- Lower body of a palm-sized indoor desk robot; carries the turning head and houses electronics. 5,000 a year.
- Datum: pan axis at the seam with the cover; x right, y rear, z up, mm.
- Cover: 70×62, corners 10; its 2 mm screws at (±24, −22.5), (±26, 22.5), seats z 6.3. Its lip stands inside the walls up to z 2, with a gap 23 wide at the front.
- Neck: washer 42/33.6×1, top z 18.8; turning sleeve 32.6; flange 39, top z 15.9.
- Head lug: front, radius 24.5, 3.4 wide, 6 long, down to z 16.7; stop it at ±70°.
- Horn bridge: 2 mm screws (±23, 0), seat z 10.4; 0.12 N·m.
- Power board: top z 12.3, screws (±18.3, 20.2). Facing rear: USB-C x −9, z 9.1, plug 12.35×6.5; switch knob 2×2, x 12.5 ±1, z 8.4; lamps x 1.2 and 4.5, z 10.2.
- Sensor board 18×14×1.2: front y −27.6, foot z 0; window 9.5×5 at z 5.
- Load: 100 N down.

Almost everything hangs from one deck, so I mould a single ABS box, open below, with 2 mm walls. One core forms all the bosses. A front slide makes the window recess, and a rear slide makes the port, lamp holes and switch slot.

The deck's underside lies at z 16.3, which leaves 0.4 mm over the flange. Its 32.9 mm bore gives the sleeve 0.3 mm of play. The washer sits in a recess 0.5 mm deep and stands 0.5 mm proud, so the head runs on the washer and clear of the deck.

The stop groove is 2.1 mm deep, more than the deck's thickness, so a 1.5 mm pad follows it underneath. Bosses of 4.4 mm with 1.6 mm pilots take the screws.

The sensor board slides up between two guides. A tapered crush rib in each keeps it there while the cover is off. A 13 × 7 mm relief round the port admits the plug's body.

The part in build123d (millimetres):

```python
"""Base shell. Its origin is on the pan axis at the seam; sizes named _Z count from the table, 4.2 lower."""

import math
from build123d import *

WIDTH = 70
DEPTH = 62
CORNER_R = 10
EDGE_R = 3  # the deck's outer edge
DECK_Z = 22.5
SEAM_Z = 4.2  # the cover meets the base shell here
WINDOW_Z = 9.2
WINDOW_W, WINDOW_H, WINDOW_R = 9.5, 5, 0.7
RECESS_W, RECESS_H, RECESS_DEEP, RECESS_LAND = 15, 8, 1, 0.5  # four slopes run down to a narrow land round the window
DRAFT = 0.5  # the polished shells lean in by this angle
WALL, RIB, ROOT_R = 2, 1.2, 0.5
CORE_DRAFT = 1  # inside the shells
PLAY = 0.1  # a side, between pieces that locate each other
CUT_PLAY = 0.2  # a side, round pieces that are cut from sheet or board
LEAD_IN = 0.3
BOSS_D = 4.4
PILOT_D = 1.6
CUP_DEEP = 1
FLOOR_Z = 23
SEAT_Z = 28.5  # the tabs of the head's servo rest here
PAN_STOP = 70
BORE_D = 32.9
WASHER_D = 42
WASHER_T = 1
STOP_R, STOP_W, STOP_DEEP = 24.5, 4.4, 2.1  # the groove in the deck
STOP_HALF, STOP_PLAY = 3, 0.5  # half the lug's angle; the room beside and under it
HORN_FLOAT = 0.5
BRIDGE_X = 23
TAB_DOWN = 7.9
SPLINE_L = 4
HORN_T = 1.5
COVER_CUP_Z = 10.5
COVER_SCREWS = [(-24, -22.5), (24, -22.5), (-26, 22.5), (26, 22.5)]  # under the feet; they line up one way round only
GUIDE_Z = 4.4  # the sensor board's guides reach down into the gap in the cover's lip, and so keep a reversed cover out
CRUSH, CRUSH_R, CRUSH_TIP_R = 0.17, 0.55, 0.3  # a tapered rib in each guide; its root stands this far into the way of the board's edge
WINDOW_Y = -28.8  # the face of its flange
WINDOW_FLANGE = 1.2
USB_W = 8.94
USB_H = 3.26
USB_PLUG_W, USB_PLUG_H, USB_PLUG_R = 13, 7, 0.5  # room for the 12.35 x 6.5 body of a USB Type-C plug, even with square corners
LAMP_D, LAMP_H = 1.5, 0.5  # the holes for the charge lamps, and how far their light lies off the board
SWITCH_H = 4.7
KNOB = 2
THROW = 2
POWER_H = 22
POWER_T = 1.6
POWER_Y = 17.6
POWER_Z = 16.5
POWER_SCREWS = [(-18.3, 2.6), (18.3, 2.6)]
POWER_USB, POWER_SWITCH = (9, POWER_H / 2 + 1.2, 180), (-12.5, POWER_H / 2 - 0.1, 180)  # a fingertip of 13 fits between plug and knob
POWER_LAMPS = [(-4.5, 9.1), (-1.2, 9.1)]
SENSOR_W, SENSOR_H, SENSOR_T = 18, 14, 1.2
BASE_H = DECK_Z - SEAM_Z
UNDER_DECK_Z = DECK_Z - WALL
CAP_Z = SEAT_Z - TAB_DOWN
HORN_Z = CAP_Z - SPLINE_L - HORN_T
BRIDGE_Z = HORN_Z - HORN_FLOAT - WALL
GROOVE_HALF = PAN_STOP + STOP_HALF - math.degrees(STOP_PLAY / STOP_R)
SENSOR_Y = WINDOW_Y + WINDOW_FLANGE + SENSOR_T
USB_Z = POWER_Z - POWER_T - USB_H / 2
KNOB_Z = POWER_Z - POWER_T - SWITCH_H / 2
BRIDGE_SCREWS = [(side * BRIDGE_X, 0) for side in (-1, 1)]
UP = (Align.CENTER, Align.CENTER, Align.MIN)
DOWN = (Align.CENTER, Align.CENTER, Align.MAX)


def lean(height):
    """How far a drafted wall moves in over that height."""
    return height * math.tan(math.radians(DRAFT))


def level(z):
    return Plane.XY.offset(z)


def front(y, z):
    """An upright plane that looks forward."""
    return Plane((0, y, z), x_dir=(1, 0, 0), z_dir=(0, -1, 0))


def rear(y, z):
    """An upright plane that looks backward."""
    return Plane((0, y, z), x_dir=(-1, 0, 0), z_dir=(0, 1, 0))


def at(spots, z):
    return Locations([(x, y, z) for x, y in spots])


def drafted_block(inset, height, top_r, draft=DRAFT):
    """The plan of head and base, drawn in by inset and raised with draft to a round top edge."""
    with BuildPart() as block:
        with BuildSketch():
            RectangleRounded(WIDTH - 2 * inset, DEPTH - 2 * inset, CORNER_R - inset)
        extrude(amount=height, taper=draft)
        fillet(block.edges().group_by(Axis.Z)[-1], top_r)
    return block.part


def post(tip_d, root_d, length):
    """A cone from its tip at z = 0 up to its root, which runs out in a radius."""
    with BuildPart() as cone:
        with BuildSketch(Plane.XZ):
            with BuildLine():
                start, end = (root_d / 2, length - ROOT_R), (root_d / 2 + ROOT_R, length)
                Polyline(end, (0, length), (0, 0), (tip_d / 2, 0), start)
                RadiusArc(start, end, ROOT_R)
            make_face()
        revolve(axis=Axis.Z)
    return cone.part


def boss(length, way, d=BOSS_D):
    """A drafted boss whose tip is at the current locations and whose root lies along way (1 up, -1 down)."""
    add(post(d, d + 2 * lean(length), length), rotation=(0 if way > 0 else 180, 0, 0))


def pilot(depth, way):
    """A screw's pilot hole with its lead-in, from the current locations along way."""
    r = PILOT_D / 2 + lean(PILOT_D)
    with BuildPart() as pin:
        with BuildSketch(Plane.XZ):
            Polygon((0, 0), (r + LEAD_IN, 0), (r - lean(LEAD_IN), LEAD_IN), (r - lean(depth), depth), (0, depth), align=None)
        revolve(axis=Axis.Z)
    add(pin.part, rotation=(0 if way > 0 else 180, 0, 0), mode=Mode.SUBTRACT)


def stop_arc(half_angle, width):
    with BuildSketch() as arc:
        with BuildLine(mode=Mode.PRIVATE) as path:
            CenterArc((0, 0), STOP_R, 270 - half_angle, 2 * half_angle)
        SlotArc(path.edges()[0], width)
    return arc.sketch


def front_openings():
    """The front recess and the hole for the sensor window, in the base shell's coordinates."""
    z = WINDOW_Z - SEAM_Z
    with BuildPart() as opening:
        with BuildSketch(front(-DEPTH / 2, z)):
            RectangleRounded(RECESS_W, RECESS_H, WINDOW_R)
        with BuildSketch(front(RECESS_DEEP - DEPTH / 2, z)):
            RectangleRounded(WINDOW_W + 2 * RECESS_LAND, WINDOW_H + 2 * RECESS_LAND, WINDOW_R)
        loft()
        with BuildSketch(front(-DEPTH / 2, z)):
            RectangleRounded(WINDOW_W + 2 * PLAY, WINDOW_H + 2 * PLAY, WINDOW_R + PLAY)
        extrude(amount=-WALL - 0.4)
    return opening.part


def rear_openings():
    """The USB port with its plug relief, the lamps' holes and the switch's slot, in the base shell's coordinates"""
    with BuildPart() as opening:
        with BuildSketch(rear(DEPTH / 2, USB_Z - SEAM_Z)):
            with Locations((POWER_USB[0], 0)):
                RectangleRounded(USB_PLUG_W, USB_PLUG_H, USB_PLUG_R)
        extrude(amount=-1.15)
        with BuildSketch(rear(DEPTH / 2, -SEAM_Z)):
            with Locations((POWER_USB[0], USB_Z)):
                SlotOverall(USB_W + 0.6, USB_H + 0.6)
            with Locations((POWER_SWITCH[0], KNOB_Z)):
                RectangleRounded(KNOB + THROW + 1.2, KNOB + 0.8, 0.4)
            with Locations([(x, POWER_Z - POWER_T - LAMP_H) for x, _ in POWER_LAMPS]):
                Circle(LAMP_D / 2)
        extrude(amount=-WALL - 0.4)
    return opening.part


under = UNDER_DECK_Z - SEAM_Z
board_screws = [(-x, y + POWER_Y) for x, y in POWER_SCREWS]
guide = RIB + 0.2  # at its root
with BuildPart() as shell:
    add(drafted_block(0, BASE_H, EDGE_R))
    add(drafted_block(WALL, under, EDGE_R - WALL, CORE_DRAFT), mode=Mode.SUBTRACT)
    # Bosses for the cover, the bridge and the power board
    with BuildSketch(level(under + 0.5)):
        for x, y in COVER_SCREWS:
            with Locations((math.copysign((abs(x) + WIDTH / 2 - 1.5) / 2, x), y)):
                Rectangle(WIDTH / 2 - 1.5 - abs(x), RIB)
    extrude(amount=COVER_CUP_Z + 2 * CUP_DEEP - UNDER_DECK_Z - 0.5, taper=DRAFT)
    for spots, z in ((COVER_SCREWS, COVER_CUP_Z), (BRIDGE_SCREWS, BRIDGE_Z + WALL), (board_screws, POWER_Z)):
        with at(spots, z - SEAM_Z):
            boss(UNDER_DECK_Z - z, 1)
            pilot(max(UNDER_DECK_Z - z, 4.9), 1)
    # Side guides, back lips and top stop of the sensor board
    for size, spots, end in (
            ((guide, 4.4), [(side * ((SENSOR_W + guide) / 2 + CUT_PLAY), SENSOR_Y + PLAY + guide - 2.2) for side in (-1, 1)], GUIDE_Z),
            ((2.4, guide), [(side * SENSOR_W / 2, SENSOR_Y + PLAY + guide / 2) for side in (-1, 1)], GUIDE_Z),
            ((RIB, 4), [(0, SENSOR_Y - SENSOR_T)], SEAM_Z + SENSOR_H + 2 * CUT_PLAY)):
        with BuildSketch(level(under + 0.5)):
            with Locations(spots):
                Rectangle(*size)
        extrude(amount=end - UNDER_DECK_Z - 0.5, taper=DRAFT)
    # Crush ribs keep the board, and with it the window, in place while the cover is off
    with Locations((0, SENSOR_Y - SENSOR_T / 2, under + 0.5)), GridLocations(SENSOR_W + 2 * (CRUSH_R - CRUSH), 0, 2, 1):
        Cone(CRUSH_TIP_R, CRUSH_R, SENSOR_H, align=DOWN)
    # Stop groove, over a pad that keeps the wall even
    extrude(level(under) * stop_arc(GROOVE_HALF, STOP_W + 2 * RIB), amount=-1.5, dir=(0, 0, 1))
    extrude(level(BASE_H) * stop_arc(GROOVE_HALF, STOP_W), amount=-STOP_DEEP, dir=(0, 0, 1), mode=Mode.SUBTRACT)
    # Neck bore and the thrust washer's seat
    with Locations((0, 0, BASE_H)):
        CounterBoreHole(BORE_D / 2, WASHER_D / 2 + CUT_PLAY, WASHER_T - (FLOOR_Z - DECK_Z), WALL)
    with Locations((0, 0, under)):
        Cone(BORE_D / 2 + LEAD_IN, BORE_D / 2, LEAD_IN, align=UP, mode=Mode.SUBTRACT)
    add(front_openings(), mode=Mode.SUBTRACT)
    add(rear_openings(), mode=Mode.SUBTRACT)

result = shell.part
```
